Your part is the bearing housing of a small swinging arm in a linty workshop.

Measure z from the underside of the arm's eye. The eye is aluminium, 5 thick and 21 across, with a 16 mm reamed bore; the hub must stay in it for good. Two flanged ball bearings, shielded and greased for life, enter from the two ends. They are 13 mm outside, 15 over the flange and 5 wide, of which the flange takes 1.1. Their flanges must bear on the hub at z 0 and z 19. Both seats must be in line, since the bearings are lightly preloaded.

A hand may load the arm with 2 N m of tilt. The hub turns through 60 degrees a few hundred times a day at most. Make 800 a year.

Two bearings in line call for one bore, so the hub is bored straight through at 12.99 mm and both bearings press into it. Their centres end up 16.2 mm apart, and the hand's 2 N m puts 2,000/16.2 = 123 N on each, which they carry.

The lower 5 mm is 16.03 across and presses into the arm's eye. It leaves a wall of 1.5 mm round the bearing. So thin a wall gives: the press closes the bore there by about 0.014 mm, which would raise the lower bearing's interference from 0.01 to 0.024 mm and take up its play. The bore is therefore reamed again to 12.99 mm, straight through, once the hub is in the arm and before the bearings go in. Above it a 20 mm collar, 8 high, bears on the eye and sets the hub square. The nose above is 18 mm, enough to back the 15 mm flange.

Free-cutting brass suits this: it turns quickly to close fits and needs no plating, which would change them. The collar has no oil hole: the bearings need no oil, and an open 3 mm cross hole would let lint in between them.

The part in CadQuery (millimetres):

```python
"""Pivot hub."""

import cadquery as cq

PRESS = 0.03
BEARING_D = 13
BEARING_SEAT = BEARING_D - 0.01  # N7
HUB_L = 19  # between the two bearings' flanges
EYE_T = 5
HUB_SEAT = 16
HUB_D = 20
HUB_NOSE = 18
HUB_STEP = 8


def turn(profile):
    """Revolves (diameter, z) about z."""
    return cq.Workplane("XZ").polyline([(d / 2, z) for d, z in profile]).close().revolve(360, (0, 0), (0, 1))


seat, step = HUB_SEAT + PRESS, EYE_T + HUB_STEP
hub = turn([(BEARING_D + 0.6, 0), (seat - 0.6, 0), (seat, 0.3), (seat, EYE_T), (HUB_D, EYE_T), (HUB_D, step - 0.5), (HUB_D - 1, step), (HUB_NOSE, step), (HUB_NOSE, HUB_L - 0.6),
            (HUB_NOSE - 1.2, HUB_L), (BEARING_D + 0.6, HUB_L), (BEARING_SEAT, HUB_L - 0.3), (BEARING_SEAT, 0.3)])

result = hub
```
